Two of these a year hold a model submarine above its wooden base.

- Below: a flat board. An M4 screw comes up through it and reaches 7.5 mm into the post.
- Above: a boss under the hull with a flat face 8.5 mm across and a blind hole 4 mm in diameter, 7 mm deep. The boat is set down on both posts, 77 mm apart, and lifted straight off, with no fastening.
- The boat's lowest parts hang 9 mm below the boss's face. They must clear the board by at least 12 mm, so that fingers fit under.
- Load: the boat's 13.5 N, and a sideways knock of 20 N at the hole.
- The boat is often put back dripping wet.
- Someone must be able to hold the post while the screw is tightened.

Hexagon brass bar, 7.9 mm across flats, gives a spanner grip for nothing and doesn't rust under a wet boat. I saw it off, leave the lowest 7 mm as it is and turn the rest to 6.6 mm.

The shoulder stands 24.5 mm above the board, so the lowest parts clear it by 15.5 mm. On top is a pin 3.8 mm thick and 6 mm long. It has 0.2 mm of play in the boss's hole and stops 1 mm short of its bottom, so the boat rests on the shoulder. A chamfer of 0.8 mm helps to find the hole.

The M4 thread is 8.6 mm deep for a screw that enters 7.5. The 6.6 mm stem is weakest just above the hexagon, where the thread still hollows it: 20 N × 19.5 mm / 24.4 mm³ = 16 MPa.

The part in build123d (millimetres):

```python
"""Stand post."""

from math import radians, tan
from build123d import *

PITCH = {2: 0.4, 2.5: 0.45, 3: 0.5, 4: 0.7, 6: 1}
AXIS_Z = 79
STAND_T = 8
POST_AF = 7.938
POST_HEX_L = 7
POST_D = 6.6
POST_THREAD = 8.6
POST_PIN_D, POST_PIN_L, POST_PIN_PLAY = 4, 6, 0.2  # the boat is set down on their pins and lifts off
SHELL_D = 85
SHELL_R = SHELL_D / 2
KEEL_H = 4
POST_L = AXIS_Z - SHELL_R - KEEL_H - STAND_T


def section(*corners):
    """Half section about z. A corner is (r, z), or (r, z, "C", chamfer), (r, z, "R", fillet) or (r, z, "A", radius of the arc that ends there)."""
    with BuildSketch(Plane.XZ) as sketch:
        with BuildLine():
            for a, b in zip(corners, corners[1:] + corners[:1]):
                if b[2:3] == ("A",):
                    RadiusArc(a[:2], b[:2], b[3])
                else:
                    Line(a[:2], b[:2])
        make_face()
        for r, z, kind, size in (c for c in corners if c[2:3] in (("C",), ("R",))):
            (chamfer if kind == "C" else fillet)(sketch.vertices().sort_by_distance((r, z, 0))[0], size)
    return sketch.sketch


def drill_depth(size, thread):
    """How deep the tap drill goes for so much thread."""
    return thread + 1.75 * PITCH[size]


def blind_hole(d, depth, core=None, core_depth=None):
    """A drilled hole from z = 0 down; with a core, a thread of diameter d and the drilled hole beyond it."""
    steps = [(d / 2, -depth), (core / 2, -depth), (core / 2, -core_depth)] if core else [(d / 2, -depth)]
    r, z = steps[-1]
    with BuildPart() as hole:
        revolve(section((0, 0.5), (d / 2, 0.5), *steps, (0, z - r / tan(radians(59)))), Axis.Z)
    return hole.part


def tapped_hole(size, thread):
    return blind_hole(size, thread, size - PITCH[size], drill_depth(size, thread))


def stand_post_section():
    pin, top = (POST_PIN_D - POST_PIN_PLAY) / 2, POST_L + POST_PIN_L
    return section((0, 0), (POST_AF * 0.6, 0), (POST_AF * 0.6, POST_HEX_L), (POST_D / 2, POST_HEX_L + 1), (POST_D / 2, POST_L, "C", 0.3),
                   (pin, POST_L), (pin, top, "C", 0.8), (0, top))


with BuildPart() as post:
    with BuildSketch():
        RegularPolygon(POST_AF / 2, 6, major_radius=False)
    extrude(amount=POST_L + POST_PIN_L)
    revolve(stand_post_section(), Axis.Z, mode=Mode.INTERSECT)
    with Locations(Rot(180, 0, 0)):
        add(tapped_hole(4, POST_THREAD), mode=Mode.SUBTRACT)

result = post.part
```
